Under a toy's front, a small wheel must trail freely going forward and be held askew in reverse. Heights are from the floor, radii from the upright swivel axis. The fork turns in a round well of 12.8 mm radius whose roof is at 17 mm, and hangs on a steel spindle that is 2.5 mm thick from 11.8 to 16.95 mm. Above that the spindle is 3 mm thick and turns with the fork in a greased 3.15 mm bore through the roof. Two stops hang from the roof down to 15 mm, between radii of 6 and 13 mm. Each has a face 1 mm beside the radial line on which the fork should halt; the lines are 180° apart. The wheel is 12 mm across and 5 mm wide at its hub, and turns on a 2 mm steel pin. The load is up to 8 N, on household floors with dust. 100,000 are needed yearly.

The wheel should trail as far as the well allows: 6 mm of trail plus its 6 mm radius makes 12 mm, inside the 12.8 mm. Acetal lets the fork swivel against the roof with little friction, and moulding gives it in one piece.

Only a 4.4 mm boss on top touches the roof, because friction there acts on a short radius and the wheel can swing round easily. A lug 2 mm wide rises from the bridge to 16.45 mm, overlaps the stops by 1.45 mm and meets their faces on the radial line.

The hub around the spindle is 6.4 mm thick and chamfered below, where the tyre passes. Its 2.42 mm hole grips the spindle over 5.15 mm. Two cheeks, about 1.3 mm thick at the tip, leave some 0.2 mm each side of the wheel's hub. Their pin holes are 1.96 mm, for a press fit. The bridge is 1.8 mm thick and clears the tyre by 0.7 mm.

The part in CadQuery (millimetres):

```python
"""Caster fork."""

import math
import cadquery as cq

SIDES = (1, -1)
DRAFT = 0.6
TIGHT = 0.08
SNUG = 0.04
SHAFT = 2
HUB_SEAT = 2.5
CASTER_D = 12
TRAIL = 6
CASTER_Z = CASTER_D / 2
CASTER_ROOF = 17
FORK_W = 8.4
BRIDGE_TOP = 14.5
FORK_HUB = 11.6
LUG_W = 2
THRUST_D = 4.4

w, under, top = FORK_W / 2, BRIDGE_TOP - 1.8, CASTER_ROOF - 0.05
foot = CASTER_Z - 3
flare = (under - foot) * math.tan(math.radians(DRAFT))

fork = cq.Workplane("XY", origin=(0, -3.5, under)).box(
    FORK_W, TRAIL + 3.2 + 3.5, BRIDGE_TOP - under, centered=(True, False, False)
)

for s in SIDES:
    cheek = (
        cq.Workplane("YZ")
        .polyline([(TRAIL - 2.4, CASTER_Z - 2.6), (TRAIL + 2.4, CASTER_Z - 2.6), (TRAIL + 3.1, under), (-1, under)])
        .close()
        .extrude(s * w)
    )
    drafted = (
        cq.Workplane("XZ")
        .polyline([
            (s * 2.75, foot),
            (s * (w - 0.15), foot),
            (s * (w - 0.15 + flare), under),
            (s * (2.75 - flare), under),
        ])
        .close()
        .extrude(12, both=True)
    )
    fork = fork.union(cheek.intersect(drafted))

# hub, the small greased boss that alone touches the roof, and the lug that meets the stops
hub = (
    cq.Workplane("XY", origin=(0, 0, FORK_HUB))
    .circle(6.4 / 2)
    .extrude(top - 0.6 - FORK_HUB)
    .faces("<Z")
    .chamfer(0.6)
)
boss = cq.Workplane("XY", origin=(0, 0, top - 1)).circle(THRUST_D / 2).extrude(1)
lug = cq.Workplane("XY", origin=(0, 6.5, BRIDGE_TOP)).box(
    LUG_W, TRAIL + 3 - 6.5, top - 0.5 - BRIDGE_TOP, centered=(True, False, False)
)
fork = fork.union(hub).union(boss).union(lug)

axle = cq.Workplane("YZ").center(TRAIL, CASTER_Z).circle((SHAFT - SNUG) / 2).extrude(5, both=True)
seat = cq.Workplane("XY", origin=(0, 0, FORK_HUB)).circle((HUB_SEAT - TIGHT) / 2).extrude(top - FORK_HUB)

result = fork.cut(axle).cut(seat)
```
